This is the fixed foot of a six-axis welding robot, made 2,000 times a year, and everything above turns on it. From its mounting face, datum zero, it bolts down with four M16 on a 335 mm square and locates on two 12 mm dowels at (172, 135) and (-172, -135). At 90 mm height it holds the still side of a hollow reducer: 170 mm pilot, nine M12 on a 140 mm circle. A cable tube of 70 mm passes through the middle, held by four M5 on 86 mm. The turret's rim turns 157 mm up. A loose stop dog, 25 × 34 mm, must slide 38 mm each way at 166 mm radius, its underside 147 mm up. Cables enter through a plate 218 × 137 mm at the rear, 313 mm behind the axis, held by eight M6. Just in front of it, 148 mm up, stand a zone switch on two M4, 272 mm behind the axis, with a 16 mm hole for its lead, and the two M5 pillars of its cover; a 6 mm hole at (-208, -66) takes the gauge pin that sets the turret's zero. One M6 earths the foot at (-128, -176), and another holds the harness's clamp under the reducer. Peak loads are 4,300 N m tilting and 2,350 N m turning; old grease must be able to leave the reducer.

Tilting stiffness and a wide hollow shape point to a casting, and grey iron is stiff, damps well and is cheap. It is sand-cast upright round one core, which forms the cable room and the connector box together.

The reducer sits on an inner deck, 22 mm thick after milling. Below it a ring and eight ribs, about 12 mm thick, carry the tilt out to a drum of 396 mm with 11 mm walls. The foot is 22 mm thick and reaches past the M16 holes.

The nine M12 screws go in from below. At about 70 kN preload each and 0.15 friction they hold 9 × 70 × 0.15 × 0.07 = 6.6 kN m, against 2.35.

A ledge inside the drum carries the dog's milled slot, 110 mm long: 34 mm of dog and 38 mm of travel each way. The grease outlet is a 13 mm hole drilled through the middle of the deck, above one of the ribs, with at least 3.5 mm of iron over and under it.

The part in build123d (millimetres):

```python
"""Base."""

import math
from functools import cache
from typing import NamedTuple
from build123d import *

SHOULDER_X, SHOULDER_Z = 150, 505
LOWER_ARM = 760
ELBOW_RISE = 200
FOREARM = 1082
X, Y, Z = Vector(1, 0, 0), Vector(0, 1, 0), Vector(0, 0, 1)
CUT = Mode.SUBTRACT
STOCK, SKIM, DRAFT, LEAD_IN = 2.5, 0.4, 1.2, 0.5  # castings' stock for milling and for disc grinding, and their draft; chamfer of seats
THICK = 4.76
PITCH = {3: 0.5, 4: 0.7, 5: 0.8, 6: 1, 8: 1.25, 10: 1.5, 12: 1.75, 16: 2}
CLEARANCE = {3: 3.4, 4: 4.5, 5: 5.5, 6: 6.6, 8: 9, 10: 11, 12: 13.5, 16: 18}
HEAD = {3: 5.5, 4: 7, 5: 8.5, 6: 10, 8: 13, 10: 16, 12: 18, 16: 24}  # ISO 4762


def level(z, x=0, y=0):
    """A plane that looks up; sketches on it are in x and y."""
    return Plane((x, y, z), X, Z)


def across(x, y=0, z=0):
    """A plane that looks forward; sketches on it are in y and z."""
    return Plane((x, y, z), Y, X)


def flipped(plane):
    return Plane(plane.origin, plane.x_dir, -plane.z_dir)


def polar(radius, angle):
    return radius * math.cos(math.radians(angle)), radius * math.sin(math.radians(angle))


def spots(plane, *points):
    return [plane.from_local_coords(p) for p in points]


def ring(plane, diameter, count, start=0):
    return spots(plane, *(polar(diameter / 2, start + 360 * k / count) for k in range(count)))


def corners(plane, width, height):
    return spots(plane, *((i * width / 2, j * height / 2) for i in (-1, 1) for j in (-1, 1)))


class Bore(NamedTuple):
    """A round cut from at along way. kind: drill, tap, ream, spot (flat-bottomed), face (a milled face or relief), back (a screw's seat behind a flange) or seat (H7, with a lead-in)."""
    at: Vector
    way: Vector
    d: float
    depth: float
    kind: str = "drill"
    pitch: float = 0


class Flat(NamedTuple):
    """A milled face: what stands up to height above a round-cornered rectangle on the plane."""
    plane: Plane
    length: float
    width: float
    radius: float
    height: float = 5


class Bolts(NamedTuple):
    """Screws that go in along way at spots on a joint's face. grip: from that face back to the heads; sunk: depth of the counterbores."""
    size: int
    length: int
    spots: list
    way: Vector
    grip: float
    sunk: float = 0

    def clear(self):
        seats = [p - self.way * self.grip for p in self.spots]
        sunk = [Bore(p - self.way * self.sunk, self.way, HEAD[self.size] + 1, self.sunk, "spot") for p in seats if self.sunk]
        return sunk + [Bore(p, self.way, CLEARANCE[self.size], self.grip) for p in seats]

    def tapped(self, depth=None):
        depth = depth or math.ceil(self.length - self.grip + 2 * PITCH[self.size])
        return [Bore(p, self.way, self.size, depth, "tap", PITCH[self.size]) for p in self.spots]


def facing(plane, d, height=5):
    return Bore(plane.origin + plane.z_dir * height, -plane.z_dir, d, height, "face")


def seat(plane, d, depth, kind="seat"):
    return Bore(plane.origin, -plane.z_dir, d, depth, kind)


def machine(*cuts):
    """Takes holes, seats and flats out of the piece being built."""
    for kinds in (("flat", "face", "back"), ("seat",), ("spot",), ("drill",), ("tap", "ream")):
        tools = []
        for cut in (c for c in cuts if getattr(c, "kind", "flat") in kinds):
            if isinstance(cut, Flat):
                tools.append(Solid.extrude(cut.plane * rounded(cut.length, cut.width, cut.radius), cut.plane.z_dir * cut.height))
                continue
            r, profile = cut.d / 2, [(cut.d / 2, 0), (cut.d / 2, cut.depth)]
            if cut.kind == "seat":
                profile[:1] = [(r + LEAD_IN, 0), (r, LEAD_IN)]
            if cut.kind == "tap":  # the tap drill goes three pitches deeper
                core = round(cut.d - cut.pitch + 0.01, 1) / 2
                profile += [(core, cut.depth), (core, cut.depth + 3 * cut.pitch)]
            tools.append(turned([(0, 0), *profile, (0, profile[-1][1])], Plane(cut.at, z_dir=cut.way)))
        for batch in [[tool] for tool in tools] if "flat" in kinds else filter(None, [tools]):
            add(batch, mode=CUT)


def joined(arcs):
    """The face inside corners and arcs, each given by its points, with straight lines between them."""
    edges = []
    for arc, following in zip(arcs, arcs[1:] + arcs[:1]):
        if len(arc) == 3:
            edges.append(Edge.make_three_point_arc(*arc))
        if (following[0] - arc[-1]).length > 1e-6:
            edges.append(Edge.make_line(arc[-1], following[0]))
    face = Face(Wire(edges))
    return face if face.normal_at().Z > 0 else -face


def outline(*points):
    """A sketch through corners (x, y) or (x, y, radius)."""
    arcs = []
    for before, point, after in zip(points[-1:] + points[:-1], points, points[1:] + points[:1]):
        p, radius = Vector(*point[:2]), sum(point[2:])
        a, b = (Vector(*before[:2]) - p).normalized(), (Vector(*after[:2]) - p).normalized()
        half = math.radians(a.get_angle(b)) / 2
        arcs.append([p + a * radius / math.tan(half), p + (a + b).normalized() * radius * (1 / math.sin(half) - 1), p + b * radius / math.tan(half)] if radius else [p])
    return joined(arcs)


def rounded(length, width, radius=0, x=0, y=0):
    return outline(*((x + i * length / 2, y + j * width / 2, radius) for i, j in ((-1, -1), (1, -1), (1, 1), (-1, 1))))


def turned(profile, plane=Plane.XY):
    """A profile of (radius, height) or (radius, height, fillet), revolved about the plane's normal."""
    return plane * Solid.revolve(Plane.XZ * outline(*profile), 360, Axis.Z)


def boss(plane, d, height, edge=0, draft=DRAFT):
    """A round boss that stands on the plane."""
    return turned([(0, 0), (d / 2, 0), (d / 2 - height * math.tan(math.radians(draft)), height, edge), (0, height)], plane)


def pad(plane, sketch, height, edge=0, draft=DRAFT):
    """A sketch drawn up from the plane with draft, its far edge rounded."""
    with BuildPart() as part:
        extrude(sketch, height, taper=draft)
        if edge:
            fillet(part.faces().sort_by(Axis.Z)[-1].edges(), edge)
    return plane * part.part.solid()


def block(plane, sketch, height, edge=0):
    return pad(plane, sketch, height, edge, 0)


class Cycloid(NamedTuple):
    """Heights count from the output face."""
    output: float
    body: float
    flange: float
    flange_from: float
    flange_to: float
    length: float


S_CYCLOID = Cycloid(170, 199, 250, 40, 62, 73)
PILOT_PLAY = 0.02
BOLT_SQUARE, FOOT_HEIGHT, DRUM_R, DRUM_TOP, DRUM_WALL = 335, 22, 198, 155, 11
DECK_UNDER, DECK_TOP, WELL_FLOOR = 68, 93, 88  # the inner deck
RIBS, RIB, RIB_UNDER, RIB_RING, OUTLET_ANGLE = 8, 12, 42, 98, 100  # a ring and ribs under the deck; the grease outlet runs over one of them
BOX_REAR, BOX_WIDTH, BOX_TOP, SWITCH_PAD = -313, 220, 138, 148
S_OUTPUT_Z = 90
S_TUBE = 70
BASE_BOLTS = Bolts(16, 40, corners(level(0), BOLT_SQUARE, BOLT_SQUARE), -Z, FOOT_HEIGHT - 1, 2)
BASE_DOWELS = spots(level(0), (172, 135), (-172, -135))  # a refitted robot finds its taught seams again
S_OUTPUT_BOLTS = Bolts(12, 40, ring(level(S_OUTPUT_Z), 140, 9), Z, S_OUTPUT_Z - DECK_UNDER)
S_TUBE_BOLTS = Bolts(5, 14, ring(level(DECK_UNDER), 86, 4, 45), Z, 5)
PANEL_BOLTS = Bolts(6, 12, spots(across(BOX_REAR, 0, BOX_TOP / 2), *((y, z) for y in (-99, -33, 33, 99) for z in (-60, 60))), X, THICK)
SWITCH_COVER_X = -294
PILLARS = Bolts(5, 8, spots(level(SWITCH_PAD, SWITCH_COVER_X), (-8, -62), (14, 62)), -Z, 0)
SWITCH_AT = Vector(-272, 0, SWITCH_PAD)  # reports that the arm points to the rear
SWITCH_LEAD_HOLE = Bore(SWITCH_AT + Y * -52, -Z, 16, 18)
SWITCH_BOLTS = Bolts(4, 30, spots(level(SWITCH_PAD, SWITCH_AT.X), (-11, 0), (11, 0)), -Z, 22)
EARTH_BOLT = Bolts(6, 12, spots(level(FOOT_HEIGHT), (-128, -176)), -Z, 1.6)
BASE_CLIP = Plane((-RIB_RING - RIB / 2, 8, RIB_UNDER - 1), -Y, -Z)  # a P-clip stands on each such plane, its screw toward x
RIM_UNDER = 157
L_MOTOR_Y = -8
TAB_Y = -56
TROUGH_CLIP = Plane((-158, -32, 200), X, Z)
AXIS_CLIP = Plane((20, L_MOTOR_Y, 540), X, Y)  # the harness twists from the base up to here
RAMP_CLIP = Plane((80, -124, 306), (1, 0, -0.2), (-0.07, -0.94, -0.35))
NECK_NEAR = 42
BARREL_R = 77
BARREL_FRONT = 272
ROLL_FLANGE_FRONT = 308
FORK_FACE = 90
FORK_GAP = 71
TRUNNION_Y = 68
HEAD_FRONT = 89
OUTLET_D, OUTLET_DEPTH, OUTLET_Z = 13, 125, (DECK_UNDER + WELL_FLOOR) / 2  # through the middle of the base's deck
OUTLET = Plane((*polar(DRUM_R - 1.5, OUTLET_ANGLE), OUTLET_Z), Z, (*polar(-1, OUTLET_ANGLE), 0))
S_OUTLET = [Bore(OUTLET.origin, OUTLET.z_dir, 16, 12, "tap", 1.5), Bore(OUTLET.origin, OUTLET.z_dir, OUTLET_D, OUTLET_DEPTH), Bore(Vector(*polar(76, OUTLET_ANGLE), S_OUTPUT_Z), -Z, 8, S_OUTPUT_Z - OUTLET_Z)]
CLIPS = {"frame": [(BASE_CLIP, 24)], "turret": [(TROUGH_CLIP, 18), (RAMP_CLIP, 35), (AXIS_CLIP, 24)]}
S_OVERRUN = 3
DOG_R = 166
DOG_WIDTH = 25
DOG_LENGTH = 34
DOG_LUG = 24
DOG_FLOOR = 147
DOG_TRAVEL = round((DOG_LENGTH + DOG_LUG) / 2 + DOG_R * math.radians(S_OVERRUN))
DOG_SLOT = DOG_LENGTH + 2 * DOG_TRAVEL
S_ZERO, L_ZERO, U_ZERO, B_ZERO = Vector(-208, -66, 0), Vector(-6, 0, 147), Vector(-28, 0, -111), Vector(44, 0, -26)
ZERO_HOLES = {name: [Bore(at, way, d, depth, "ream") for at, way, d, depth in holes] for name, holes in {
    "Base": [(S_ZERO + Z * SWITCH_PAD, -Z, 6, 8)],
    "Turret": [(S_ZERO + Z * RIM_UNDER, Z, 6, 26), (L_ZERO + Vector(SHOULDER_X, TAB_Y - 16, SHOULDER_Z), Y, 6, 32)],
    "Lower arm": [(L_ZERO + Y * -79, -Y, 6, 8), (U_ZERO + Vector(0, -46, LOWER_ARM), -Y, 6, 8)],
    "Elbow housing": [(U_ZERO - Y * NECK_NEAR, Y, 6, NECK_NEAR), (Vector(BARREL_FRONT - 9, 0, ELBOW_RISE + BARREL_R), -Z, 4, 7)],
    "Roll flange": [(Vector(ROLL_FLANGE_FRONT - 7, 0, BARREL_R - 1), -Z, 4, 6)],
    "Fork": [(B_ZERO + Vector(FOREARM, FORK_FACE, 0), -Y, 4, FORK_FACE - FORK_GAP)],
    "Wrist body": [(B_ZERO + Y * (TRUNNION_Y + 1), -Y, 4, 6), (Vector(HEAD_FRONT, 24, -63), -X, 4, 6)]}.items()}


def clip_bolt(plane, d):
    return Bolts(6, 12, spots(plane, (d / 2 + 9, 0)), -plane.z_dir, 2)


def clip_holes(link):
    return [hole for plane, d in CLIPS[link] for hole in clip_bolt(plane, d).tapped()]


@cache
def base_skin():
    with BuildPart() as skin:
        add(boss(level(-STOCK), 2 * DRUM_R, DRUM_TOP + STOCK, 2))
        add(pad(level(-STOCK), rounded(BOLT_SQUARE + 48, BOLT_SQUARE + 48, 22), FOOT_HEIGHT + STOCK, 3))
        add(boss(level(-STOCK), 2 * DRUM_R + 14, FOOT_HEIGHT + STOCK + 2, 6))
        add(pad(level(-STOCK), rounded(180, BOX_WIDTH + 6, 8, BOX_REAR + 85), BOX_TOP + STOCK, 3))  # connector box
        add(pad(level(BOX_TOP - 2), rounded(130, 166, 6, BOX_REAR + 67), SWITCH_PAD - BOX_TOP + 2, 2))
        split(bisect_by=across(BOX_REAR - SKIM))
        inside = DRUM_R - DRUM_WALL - 3
        well = turned([(0, DECK_TOP + STOCK), (94, DECK_TOP + STOCK), (100, WELL_FLOOR, 5), (inside - 2, WELL_FLOOR, 8), (inside, DRUM_TOP + 1), (0, DRUM_TOP + 1)])  # for the reducer
        add(well - pad(level(DECK_UNDER, -DOG_R - 7), rounded(60, DOG_SLOT + 38, 10), DRUM_TOP - DECK_UNDER), mode=CUT)  # a ledge carries the stop dog
    return skin.part


@cache
def base_room():
    """Under the deck and inside the connector box."""
    with BuildPart() as room:
        inside = DRUM_R - DRUM_WALL
        add(turned([(0, -STOCK), (inside, -STOCK), (inside - 2, DECK_UNDER - STOCK, 8), (32, DECK_UNDER - STOCK), (32, DECK_TOP + STOCK), (0, DECK_TOP + STOCK)]))
        add(block(across(BOX_REAR + 18), rounded(BOX_WIDTH - 16, BOX_TOP - 16, 10, 0, BOX_TOP / 2), 92, 6))
        add(block(across(BOX_REAR - 8), rounded(BOX_WIDTH - 36, BOX_TOP - 34, 8, 0, BOX_TOP / 2), 30))
        add(block(across(-220), rounded(BOX_WIDTH - 30, 52, 8, 0, 36), 80))
        add(pad(level(DECK_UNDER - 10, -DOG_R - 2), rounded(26, DOG_SLOT, 10), DOG_FLOOR - DECK_UNDER - 2, 4))  # under the stop dog's ledge
        add(turned([(RIB_RING - 1, DECK_UNDER), (RIB_RING, RIB_UNDER, 3), (RIB_RING + RIB, RIB_UNDER, 3), (RIB_RING + RIB + 1, DECK_UNDER)]), mode=CUT)
        rib = pad(flipped(level(DECK_UNDER, RIB_RING + 50)), rounded(92, RIB + 1), DECK_UNDER - RIB_UNDER - 1, 3)
        with PolarLocations(0, RIBS, OUTLET_ANGLE):
            add(rib, mode=CUT)
        add(boss(BASE_CLIP.shift_origin(BASE_CLIP.from_local_coords((12, 10))).offset(-26), 40, 26, 2), mode=CUT)
    return room.part


BASE_CUTS = [
    Flat(flipped(level(0, -55)), 600, 480, 31.5, STOCK + 0.5), Flat(flipped(across(BOX_REAR, 0, BOX_TOP / 2)), 260, 180, 31.5, 6),
    facing(flipped(level(DECK_UNDER)), 186, 3), facing(level(DECK_TOP), 200, 3), seat(level(DECK_TOP), S_CYCLOID.output + PILOT_PLAY, DECK_TOP - S_OUTPUT_Z), seat(flipped(level(DECK_UNDER)), S_TUBE + 0.04, S_OUTPUT_Z - DECK_UNDER + 1),
    *BASE_BOLTS.clear(), *S_OUTPUT_BOLTS.clear(), *S_TUBE_BOLTS.tapped(), *PANEL_BOLTS.tapped(), *PILLARS.tapped(), *SWITCH_BOLTS.tapped(), *EARTH_BOLT.tapped(), *clip_holes("frame"),
    SWITCH_LEAD_HOLE._replace(depth=SWITCH_LEAD_HOLE.depth + 2), *[Bore(p, Z, 12.03, FOOT_HEIGHT, "ream") for p in BASE_DOWELS],
    Flat(level(DOG_FLOOR, -DOG_R), DOG_WIDTH + 0.6, DOG_SLOT, 5, DRUM_TOP - DOG_FLOOR), *S_OUTLET, *ZERO_HOLES["Base"],
]

with BuildPart() as base:
    add(base_skin())
    add(base_room(), mode=CUT)
    machine(*BASE_CUTS)
    add(turned([(0, 0), (OUTLET_D / 2, 0), (0, 0.3 * OUTLET_D)], OUTLET.offset(OUTLET_DEPTH)), mode=CUT)  # the outlet ends in its drill's point

result = base.part
```
